Front panel of a pallet shuttle, for controls and bumper. Origin: centre line and front face of the 8 mm end plate; heights from the shuttle's underside.

- Room: 627.6 mm between corner caps, heights 70 to 180. The end plate's top is at 175; the top cover ends 8 mm behind its face, at 180, and the joint must be closed.
- Four 19 mm push buttons at X -276, -236, -196 and -156, and a rocker switch, body 34 x 17, flange 46 x 25 and 1.5 thick, at X 0. All pass the plate at height 147.5.
- Flush plates, 3 mm thick, each with two countersunk M3 screws side by side: 92 x 41 round the rocker, screws 72 apart; 52 across at X 245.5, screws 42 apart.
- Photocells look out at X 0 and ±257, height 80.5, through 35 x 11 mm.
- Rubber bumper, D section 16 x 16, at height 105: at least 5 mm proud, up to 2 kN, lead at X 30.
- No fixings of the panel itself visible; the end plate can be drilled.
- 300 a year.

Bumper seat, skin and top edge keep the same section over the whole width, so I extrude it in 6063 and cut 627 mm lengths. Only openings and recesses are milled.

The skin is crowned with a radius of 220 mm. Behind the controls its inner side is flat and 7.5 mm from the face, which gives the nuts a square seat. The two flush plates are flat and the face is crowned: in recesses of 3.4 mm, the one round the rocker would stand 0.6 mm proud at its upper and lower edges, and the round one up to 1.3 mm. So their recesses are 4.0 and 4.7 mm deep, and the seat of the rocker's flange 5.5 mm. At mid-height the plates lie 1.0 and 1.7 mm below the crown. 3.5 and 2.8 mm remain for their M3 threads, which is enough for such plates.

The bumper lies in a groove 16.4 mm wide, whose floor is 13 mm in front of the end plate. It stands 8.5 mm beyond the crown. A solid rib behind the groove passes the 2 kN straight to the plate.

Three M5 threads go through that rib. Their screws come from behind the plate, and the bumper hides the holes. A flange along the top runs 7.5 mm back over the plate and closes the joint with the top cover.

The part in FreeCAD (millimetres):

```python
"""Front fascia."""

import math
import FreeCAD as App
import Part
from FreeCAD import Vector

UP = Vector(0, 0, 1)
FRAME_TOP = 178
COVER_T = 2
COVER_TOP = FRAME_TOP + COVER_T
FACE_LOW, FACE_MID, FACE_R, FACE_BACK = 70, 125, 220, -7.5
FASCIA_X, FASCIA_CROWN, FASCIA_WALL = 313.5, 20.5, 7.5
PANEL_LEAN = 6.4  # of the crowned face where the controls sit
SWITCH_INSET, NUMBER_INSET = 4.0, 4.7  # bring the flat plates' upper and lower edges flush with the crown
BUMPER_Z = 105
BUMPER_H = 16
BUMPER_SEAT = 13
BUMPER_PLAY = 0.4
FASCIA_SCREWS_X = (-220, 0, 220)
BUMPER_LEAD_X = 30
LEAD_WAY_D = 8
BUTTONS_X, BUTTON_HOLE, BUTTON_SEAT_D, BUTTON_SEAT = (-276, -236, -196, -156), 19.2, 23, 1.8
SWITCH_PLATE, SWITCH_SCREWS, ROCKER, ROCKER_FLANGE = (92, 41), 72, (35, 18), (46, 25, 1.5)
NUMBER_AT, NUMBER_D, NUMBER_SCREWS = (245.5, -1.5), 52, 42
EYES_X, EYE_Z, EYE_WINDOW = (-257, 0, 257), 80.5, (35, 11)


def panel(crown):
    """The plane that touches a crowned end face where its controls sit."""
    lean = math.radians(PANEL_LEAN)
    origin = Vector(0, FACE_MID + FACE_R * math.sin(lean), crown - FACE_R * (1 - math.cos(lean)))
    return App.Placement(origin, App.Rotation(Vector(1, 0, 0), -PANEL_LEAN))


def crown_at(crown, height):
    return crown - FACE_R + math.sqrt(FACE_R ** 2 - (height - FACE_MID) ** 2)


def fascia_section():
    """The extrusion's section: crowned skin, top flange, bumper groove on a rib that takes the screws, bottom lip."""
    behind = panel(FASCIA_CROWN).multVec(Vector(0, 0, -FASCIA_WALL))
    half = (BUMPER_H + BUMPER_PLAY) / 2
    at = lambda y, z: Vector(-FASCIA_X, y, z)
    back = lambda y: at(y, behind.z - (y - behind.y) * math.tan(math.radians(PANEL_LEAN)))
    skin = lambda y: at(y, crown_at(FASCIA_CROWN, y))
    low, high, flange = BUMPER_Z - half, BUMPER_Z + half, COVER_TOP - 4
    groove = Part.makePolygon([skin(low), at(low, BUMPER_SEAT), at(high, BUMPER_SEAT), skin(high)])
    inside = Part.makePolygon([
        skin(COVER_TOP), at(COVER_TOP, FACE_BACK), at(flange, FACE_BACK), back(flange), back(high + 4), at(high + 4, 0),
        at(low - 4, 0), at(low - 4, BUMPER_SEAT), at(FACE_LOW + 4, BUMPER_SEAT - 3), at(FACE_LOW + 4, 0), at(FACE_LOW, 0), skin(FACE_LOW)])
    edges = [Part.Arc(skin(FACE_LOW), skin(EYE_Z), skin(low)).toShape()]
    edges += groove.Edges
    edges += [Part.Arc(skin(high), skin(FACE_MID), skin(COVER_TOP)).toShape()]
    edges += inside.Edges
    return Part.Face(Part.Wire(edges))


MILL_R = 1.6  # inside corners of the milled windows


def rounded_box(x, y, z, length, width, height, r):
    """A box centred on x, y that stands on z, with rounded upright edges."""
    box = Part.makeBox(length, width, height, Vector(x - length / 2, y - width / 2, z))
    return box.makeFillet(r, [e for e in box.Edges if e.BoundBox.ZLength > height / 2])


def slot(length, width, bottom, height):
    r, c = width / 2, (length - width) / 2
    outline = Part.Wire([
        Part.LineSegment(Vector(-c, -r, bottom), Vector(c, -r, bottom)).toShape(),
        Part.Arc(Vector(c, -r, bottom), Vector(c + r, 0, bottom), Vector(c, r, bottom)).toShape(),
        Part.LineSegment(Vector(c, r, bottom), Vector(-c, r, bottom)).toShape(),
        Part.Arc(Vector(-c, r, bottom), Vector(-c - r, 0, bottom), Vector(-c, -r, bottom)).toShape()])
    return Part.Face(outline).extrude(UP * height)


def make_rear_fascia():
    fascia = fascia_section().extrude(Vector(2 * FASCIA_X, 0, 0))
    top_edge = [e for e in fascia.Edges
                if abs(e.CenterOfMass.x) < 0.01 and abs(e.CenterOfMass.y - COVER_TOP) < 0.01 and e.CenterOfMass.z > 0]
    fascia = fascia.makeFillet(2.5, top_edge)
    for x in EYES_X:
        fascia = fascia.cut(rounded_box(x, EYE_Z, -1, *EYE_WINDOW, FASCIA_CROWN + 1, MILL_R))
    # Threads are plain, at the major diameter.
    for x in FASCIA_SCREWS_X:
        fascia = fascia.cut(Part.makeCylinder(5 / 2, BUMPER_SEAT + 2, Vector(x, BUMPER_Z, -1)))
    return fascia.cut(Part.makeCylinder((LEAD_WAY_D + 1) / 2, BUMPER_SEAT + 2, Vector(BUMPER_LEAD_X, BUMPER_Z, -1)))


def panel_cuts():
    """The front fascia's recesses, windows and screw holes, in the panel plane's frame."""
    flange_depth, through = SWITCH_INSET + ROCKER_FLANGE[2], FASCIA_WALL + 0.5
    cuts = [slot(SWITCH_PLATE[0] + 0.6, SWITCH_PLATE[1] + 0.6, -SWITCH_INSET, SWITCH_INSET + 1),
            Part.makeCylinder(NUMBER_D / 2 + 0.3, NUMBER_INSET + 1, Vector(*NUMBER_AT, -NUMBER_INSET))]
    for x in BUTTONS_X:
        cuts.append(Part.makeCylinder(BUTTON_SEAT_D / 2, BUTTON_SEAT + 1, Vector(x, 0, -BUTTON_SEAT)))
    cuts.append(rounded_box(0, 0, -flange_depth, ROCKER_FLANGE[0] + 0.4, ROCKER_FLANGE[1] + 0.4, flange_depth + 1, 3.2))
    cuts.append(rounded_box(0, 0, -through, ROCKER[0] + 2, ROCKER[1] + 2, through + 1, 3.2))
    for x in BUTTONS_X:
        cuts.append(Part.makeCylinder(BUTTON_HOLE / 2, through + 1, Vector(x, 0, -through)))
    for side in (-1, 1):
        for x, y in ((side * SWITCH_SCREWS / 2, 0), (NUMBER_AT[0] + side * NUMBER_SCREWS / 2, NUMBER_AT[1])):
            cuts.append(Part.makeCylinder(3 / 2, through + 1, Vector(x, y, -through)))
    return cuts


fascia = make_rear_fascia()
for cutter in panel_cuts():
    fascia = fascia.cut(cutter.transformed(panel(FASCIA_CROWN).toMatrix()))

result = fascia.removeSplitter()
Part.show(result)
```
